- Side wall of the cover round a welding head; it carries the front hood.
- Datum: foot of the carriage plate's front face, at its middle; x right, y ahead, z up.
- Carriage plate: to x = 165, 500 high, may be drilled and tapped. Guide blocks slide up and down on it out to x = 134.
- A pleated way cover lies to the right of the plate: its front is at y = 27, its top at z = 225. It must not be touched.
- Hood: inner face at x = 208, from z = 103 to 517, rear edge at y = 175. Its M4 screws are at y = 186, z = 140 and 480, and are driven from outside.
- Load: half the hood, and knocks.
- 30 a year, weld spatter.

The wall must start at the carriage plate, yet the way cover is in its path low down. So the wing reaches back to the plate only between z = 240 and 480, above the way cover's top at 225. Below and above that stretch the wall ends at y = 31, 4 mm ahead of the pleats.

One bend is enough. The wall stands at x = 208, the hood's inner face, and a flange turns inward to x = 142. That overlaps the plate by 23 and stays 8 clear of the sliding guide blocks. Two M5 screws hold the flange, 110 apart.

In front the wall runs 22 under the hood. Two 5.4 mm holes there take M4 clinch nuts, because 2 mm sheet is too thin for a thread and nobody can hold a nut behind it.

It is 2 mm steel sheet, laser-cut, brushed, folded and powder coated, which is stiff enough for a wall 414 high that carries only the hood.

CAD program (OpenSCAD, mm):

```openscad
// Right cover wing. The origin is the brief's datum, but y points to the rear here: what lies ahead of the plate has a negative y.

$fn = 96;
eps = 0.01;

SHEET = 2;
COVER_W = 420;
COVER_Z = [103, 517];
COVER_SEAM = -175;
COVER_LAP = 22;
WING_BACK = -31;
WING_FLANGE_Z = [240, 480];
WING_FLANGE_X = 142;
CLEARANCE = 5.5;   // M5
CLINCH_NUT = 5.4;  // M4, shank

outer = COVER_W / 2 - SHEET;
front = COVER_SEAM - COVER_LAP;

function row(count, pitch, middle = 0) =
    [for (k = [0 : count - 1]) middle + (k - (count - 1) / 2) * pitch];

WING_SCREWS = [for (z = [280, 390]) [row(2, 304)[1], z]];  // x, z
HOOD_SCREWS = [for (z = row(2, 340, (COVER_Z[0] + COVER_Z[1]) / 2))
    [COVER_SEAM - COVER_LAP / 2, z]];                      // y, z

function bend(r, angles) =
    [for (a = angles) [outer - 2 * SHEET + r * cos(a), -2 * SHEET + r * sin(a)]];

// Sheet bent to an inside radius of one thickness
module folded() {
    polygon(concat(
        [[outer, front]],
        bend(2 * SHEET, [0 : 3.75 : 90]),
        [[WING_FLANGE_X, 0], [WING_FLANGE_X, -SHEET]],
        bend(SHEET, [90 : -3.75 : 0]),
        [[outer - SHEET, front]]
    ));
}

module cover_wing() {
    difference() {
        union() {
            translate([0, 0, WING_FLANGE_Z[0]])
                linear_extrude(WING_FLANGE_Z[1] - WING_FLANGE_Z[0])
                    folded();
            translate([outer - SHEET, front, COVER_Z[0]])
                cube([SHEET, WING_BACK - front, COVER_Z[1] - COVER_Z[0]]);
        }

        // Clearance holes, ISO 273 medium
        for (p = WING_SCREWS)
            translate([p[0], eps, p[1]])
                rotate([90, 0, 0])
                    cylinder(d = CLEARANCE, h = SHEET + 2 * eps);

        // Holes for clinch nuts, where the sheet is too thin for a thread
        for (p = HOOD_SCREWS)
            translate([outer - SHEET - eps, p[0], p[1]])
                rotate([0, 90, 0])
                    cylinder(d = CLINCH_NUT, h = SHEET + 2 * eps);
    }
}

cover_wing();
```
